Until a motor is wired up, its power socket has to be kept free of dust and knocks. Please design the cap that does this. It is put on at the factory by hand, pulled off by the fitter without a tool, and must not shake off in transit between -15 and 70 °C.

The socket's shroud is a rounded oblong, 7.8 x 13.2 mm at its foot with 1.2 mm corners, and 5.5 mm high. Its sides lean in by half a degree. It stands on a flat collar of 12.1 x 16.7 mm. The tallest contact ends 0.3 mm below the shroud's rim. Above the collar 15 mm is free. We need 50,000 a year.

A hard cap would need a catch; a soft one holds by its own stretch. I mould it in TPE, with an inside of 7.6 x 13.0 mm at the mouth, 0.2 mm smaller than the shroud each way. The inside leans by the same half degree, so it grips over the whole height.

Walls are 1 mm thick, which makes the outside 9.6 x 15 mm. That sits wholly on the collar, and the sides are high enough for two fingers. The inside is 5.5 mm deep, so the mouth reaches the collar as the shroud's rim meets the roof.

The roof rises another 1.4 mm to a hipped top, for 7.8 mm in all. It is hollowed to match and stays about 0.9 mm thick. That avoids a thick lump that would sink as it cools.

The part in CadQuery (millimetres):

```python
"""Power cap."""

import math
import cadquery as cq

MOULD_DRAFT = 1
LEAD = 0.5  # roundings of the roof, and how far its hollow is set in
POWER_FLOOR = 4.7
POWER_SHROUD = (7.8, 13.2)
POWER_SHROUD_TOP = 10.2
SHROUD_R = 1.2
POWER_CAP_RIM, POWER_CAP_ROOF, POWER_CAP_HIP = 11.1, 1.4, 2.4
CAP_WALL, CAP_R, CAP_GRIP = 1, 1.5, 0.2


def lean(depth, degrees):
    """What a draft takes off a side over a depth."""
    return abs(depth) * math.tan(math.radians(degrees))


def grown(size, by):
    return size[0] + 2 * by, size[1] + 2 * by


def oblong(size, radius, z=0):
    sketch = cq.Sketch().rect(*size).vertices().fillet(radius)
    return sketch.moved(cq.Location((0, 0, z)))


size = POWER_SHROUD
root = POWER_FLOOR
start = POWER_FLOOR
top = POWER_SHROUD_TOP
rim = POWER_CAP_RIM
roof = POWER_CAP_ROOF
hip = POWER_CAP_HIP

inside = grown(size, -CAP_GRIP / 2 - lean(start - root, MOULD_DRAFT / 2))
outside, ridge = grown(inside, CAP_WALL), grown(inside, CAP_WALL - hip)

cap = (
    cq.Workplane("XY")
    .placeSketch(oblong(outside, CAP_R))
    .extrude(rim - start, taper=MOULD_DRAFT / 2)
    .faces(">Z")
    .edges()
    .fillet(LEAD)
)
hipped_roof = (
    cq.Workplane("XY")
    .placeSketch(
        oblong(grown(inside, LEAD / 4), SHROUD_R, rim - start),
        oblong(ridge, LEAD, rim - start + roof),
    )
    .loft(ruled=True)
)
hollow = (
    cq.Workplane("XY")
    .placeSketch(oblong(inside, SHROUD_R))
    .extrude(top - start, taper=MOULD_DRAFT / 2)
)
roof_hollow = (
    cq.Workplane("XY")
    .placeSketch(
        oblong(grown(inside, -LEAD), SHROUD_R, top - start),
        oblong(grown(ridge, -LEAD), LEAD, top - start + roof),
    )
    .loft(ruled=True)
)

result = cap.union(hipped_roof).cut(hollow).cut(roof_hollow)
```
